- Links a servo's horn to the flap that holds back foam balls at a tray's outlet.
- Datum: the servo's axis; x along the horn's arm, y square to it, both level.
- Horn: an arm 8 wide that reaches x 32, flat on top. Its hub plate, 13 square, stands 2 above that face.
- A card strip that carries the flap lies on top of this part, from x 28 to 50 and y 3 to 40.
- Motion: 85 degrees between open and shut, in about a quarter of a second.
- Load: ten 2 g balls push on the flap with about 0.02 N, 57 from the axis.
- It must be light, and cheap to replace after a jam.
- Make one.

Balls load the gate with 0.02 × 57, about 1 N mm, so quick movement matters more than strength. Card 3 mm thick is light, glues well to horn and strip, and is soon cut again by laser if a jam tears it.

The arm starts at x 7, half a millimetre clear of the hub plate, and lies on the horn's arm up to x 32. That gives 25 mm of glue length, 8 mm wide. It is 22 mm wide at the root.

Toward the end it turns into an L. The arm reaches x 54, and its heel extends to y 24 between x 31 and 50. The flap's strip therefore has about 21 mm of overlap in y, and only its last 16 mm hang free. The outer edge tapers from x 54 to x 50, where the strip ends.

The part in CadQuery (millimetres):

```python
"""Gate arm."""

import cadquery as cq

CARD = 3
ARM_ROOT, ARM_REACH, ARM_Y, ARM_HEEL = 7, 54, (-7, 15), (31, 24)
LEG_X = (28, 50)

(y0, y1), (heel_x, heel_y) = ARM_Y, ARM_HEEL

result = (
    cq.Workplane("XY")
    .polyline([
        (ARM_ROOT, y0),
        (ARM_REACH, y0),
        (LEG_X[1], heel_y),
        (heel_x, heel_y),
        (heel_x, y1),
        (ARM_ROOT, y1),
    ])
    .close()
    .extrude(CARD)
)
```
